- Stops spilt water at the filler neck of a water tank, inside a cleaning robot with electronics below.
- The neck is round, 100 mm across and 45 high, of moulded polyethylene. The lowest 6 mm and the top 8 mm are rounded.
- A plastic spill tray surrounds it, with a 110 mm hole round the neck. The tray's floor is 3 mm thick, its top about 17 mm above the neck's foot, and it slopes by 2°.
- Moulded tanks vary: the neck may stand 5 mm higher or lower.
- The tray is lifted off the neck for service and put back.
- Splashes only; the tray drains itself. No pressure.
- 400 a year.

Since the neck's height varies by 5 mm either way, a seal squeezed from above would be crushed on one machine and loose on the next. I seal on the neck's side, where height doesn't matter. A foam ring is bonded on the tray's floor and slides along the neck.

The hole is 94 mm, so the foam grips with 3 mm of squeeze all round, and that also takes up the 2° slope. The outside is 130 mm, which leaves a 10 mm wide bond round the tray's hole. At 8 mm thick the ring covers the neck from about 17 to 25 mm up. With the neck 5 mm high or low, it still bears on the straight part, between 6 and 37.

Closed-cell foam doesn't soak up what is spilt. A steel-rule die cuts the ring from sheet in one stroke and costs little, where a moulded rubber lip would need a mould.

CAD program (build123d, mm):

```python
"""Filler gasket."""

from build123d import *

TANKS = {"clean": dict(long=212, r=26, neck=(0, 100, 100, 50, 45)), "recovery": dict(long=258, r=20, neck=(15, 172, 332, 30, 60))}
COLLAR_W = 15
COLLAR_GRIP = 3
COLLAR_T = 8


def neck_outline(name, margin=0):
    x, long, wide, r, _ = TANKS[name]["neck"]
    with BuildSketch() as sketch:
        with Locations((x, 0)):
            if 2 * r == wide:
                Circle(r + margin)
            else:
                RectangleRounded(long + 2 * margin, wide + 2 * margin, r + margin)
    return sketch.sketch


name = "clean"

with BuildPart() as collar:
    with BuildSketch():
        add(neck_outline(name, COLLAR_W))
        add(neck_outline(name, -COLLAR_GRIP), mode=Mode.SUBTRACT)
    extrude(amount=COLLAR_T)

result = collar.part
```
